Along each side of a small electric vehicle, the frame's side rail must carry two things that stand outside it: a roof hoop and the plastic body.

Distances are measured outward from the rail's outer face, which is 40 mm high.

- Hoop foot: stands on top, held by two M8 screws with nuts, 60 mm apart, at 20 mm.
- Body block: stands on top, held by two M6 screws driven from below, 44 mm apart, at 77 mm.
- Both stand level with the rail's top.
- Loads, shocks included: 150 N down at the hoop and 225 N down at the body screws.
- The body is placed by hand, so its screws need some play.
- Fitters reach past the part, and road spray hits it from below.
- Needed: 160 a year.

Both neighbours stand at one level and all screws are vertical, so a flat plate welded to the rail is enough. It is laser cut from 6 mm S235.

The load bends it most at the rail: 225 × 77 + 150 × 20 = 20 N m. So the plate is widest there, 110 mm, and that section sees about 31 MPa. It tapers to 72 mm at the tip, 92 mm out, which still leaves metal round the outer screws.

The hoop's holes are 9 mm for M8. The body's are 7.5 mm for M6, which leaves 0.75 mm each way to set the panels. With nothing folded down at the edges, the screws and nuts below are easy to reach.

The tip's corners have a 10 mm radius. The plate is tumbled before welding, so hands don't meet a sharp edge, and powder coated with the frame.

The model, in CadQuery:

```python
"""Outrigger: x runs along the rail, y outward and z up.

The origin lies on the underside, midway between the hoop's screws, so the rail's outer face is at y = -20.
"""

import cadquery as cq

SILL_SCREW_Y = 437
BLOCK_SCREWS = 44
TUBE = (40, 2, 4)
HALF = TUBE[0] / 2
SIDE_RAIL_Y = 340
OUTRIGGER_T = 6
HOOP_Y = 380
HOOP_SCREWS = 60

rail, tip = SIDE_RAIL_Y + HALF - HOOP_Y, SILL_SCREW_Y - HOOP_Y

result = (
    cq.Workplane("XY")
    .polyline([(55, rail), (36, tip + 15), (-36, tip + 15), (-55, rail)])
    .close()
    .extrude(OUTRIGGER_T)
    .edges("|Z")
    .edges(">Y")
    .fillet(10)
    .faces(">Z")
    .workplane(origin=(0, 0, 0))
    .rarray(HOOP_SCREWS, 1, 2, 1)
    .hole(9)
    .faces(">Z")
    .workplane(origin=(0, tip, 0))
    .rarray(BLOCK_SCREWS, 1, 2, 1)
    .hole(7.5)
)
```
